A tracked fire robot of 3.4 t carries each track frame on two short box-section stubs. This part joins one stub to the hull's side.

- The stub is 200 wide, 120 high, with an 8 mm wall. It is welded square to the part's outer face, and its centre is the datum. Its far end is closed by the track frame.
- The hull's side is 12.7 mm plate with clearance holes for four M16 × 30 bolts at ±135 mm across, two 15 mm below the datum and two 85 mm above.
- Only 80 mm separates the part's outer face from the track frame, so the bolts are turned from inside the hull.
- Worst load: the whole machine on one track, 17 kN upward per stub, 212 mm outboard of the hull.
- Mud, water and heat. 160 a year.

With only 80 mm behind the plate, a nut is hard to hold there, so the plate itself is the nut. It is laser-cut from 19.05 mm S355 and tapped M16. An M16 × 30 bolt through the 12.7 mm hull leaves 17.3 mm in the thread, a little more than its diameter.

The load makes 17 kN × 0.212 m = 3.6 kN m, which pulls the plate's lower half off the hull. Turning about the top edge, 133 mm above the lower bolts, it puts about 13 kN on each of those, which is light for M16.

The plate is 340 × 193 mm. That leaves 35 mm from the outer holes to the side edges, and a 15 mm ledge under the box for the weld. A 30 mm hole at the datum vents the box, which is otherwise closed at both ends. The corners are rounded to 15 mm.

CAD program (FreeCAD, mm):

```python
"""Stub plate. z counts from the ground, so the datum, the stub's centre, lies at z = 330; x = 0 is the middle of the thickness."""

import FreeCAD as App
import Part
from FreeCAD import Vector

T19 = 19.05
HULL_LOW = 255
STUB_Z = 330
MOUNT_BOLTS = [(y, z) for y in (-135, 135) for z in (315, 415)]


def holes(places, d):
    return [Part.makeCylinder(d / 2, T19 + 2, Vector(-T19 / 2 - 1, y, z), Vector(1, 0, 0)) for y, z in places]


plate = Part.makeBox(T19, 340, 448 - HULL_LOW, Vector(-T19 / 2, -170, HULL_LOW))
corners = [e for e in plate.Edges if e.BoundBox.XLength > T19 / 2]
plate = plate.makeFillet(15, corners)

plate = plate.cut(holes(MOUNT_BOLTS, 16))
plate = plate.cut(holes([(0, STUB_Z)], 30))  # vent

result = plate
Part.show(result)
```
